Two ball bearings, 12 x 24 x 6 mm, share one 24 mm bore in a fixed block and carry an upright pin. Their facing sides are 16 mm apart, and I need the piece that holds the inner rings at that distance. An M5 screw in the pin's end clamps both inner rings and this piece together, and they turn with the pin.

An inner ring is about 15.8 mm across outside; the outer rings, which stand still, begin at about 16.2. The bearings and this piece go into the block first. The 12 mm pin is pushed down through all three afterwards, and nobody can then reach in to line anything up. Dry, indoor use; one is needed.

A plain tube would part the rings, but it could slide sideways in the 24 mm bore and block the pin. This spacer centres itself: its middle is a collar of 23.5 mm, so it can lie no more than 0.25 mm off the axis before the pin arrives. Chamfers of 0.3 mm on the bore lead the pin in.

The collar must not touch the outer rings. Each end therefore steps down to a nose of 15 mm, 1.5 mm long, which bears on the inner ring alone.

The length is 16 mm, held within 0.03 because it sets how the bearings sit. The bore is 12.1 mm, so the bearings and not the spacer locate the pin. It is turned from 303 bar, which cuts cleanly and needs no coating against rust.

The model, in CadQuery:

```python
"""Pivot inner spacer."""

import cadquery as cq

SMALL_LEAD = 0.3
SPACER_NOSE, SPACER_PLAY, SPACER_BORE = 1.5, 0.5, 0.1  # a spacer's nose bears on an inner ring; its collar lies so much under the housing's bore, its bore so much over the pin
PIVOT_BEARING = (12, 24, 6)  # 6901
PIVOT_LOW, PIVOT_HIGH = 9, 31  # where the bearings lie
PIVOT_NOSE = 15  # of the spacer
PIVOT_SPACER_L = PIVOT_HIGH - PIVOT_LOW - PIVOT_BEARING[2]

bearing = PIVOT_BEARING
nose = PIVOT_NOSE
length = PIVOT_SPACER_L

inside, collar = bearing[0] + SPACER_BORE, bearing[1] - SPACER_PLAY

spacer = (
    cq.Workplane("XY", origin=(0, 0, SPACER_NOSE))
    .circle(collar / 2)
    .extrude(length - 2 * SPACER_NOSE)
    .edges("%CIRCLE")
    .chamfer(SMALL_LEAD)
    .union(cq.Workplane("XY").circle(nose / 2).extrude(length))
    .faces(">Z")
    .workplane(origin=(0, 0, length))
    .hole(inside)
    .edges("%CIRCLE")
    .edges(cq.selectors.RadiusNthSelector(0))
    .chamfer(SMALL_LEAD)
)

result = spacer
```
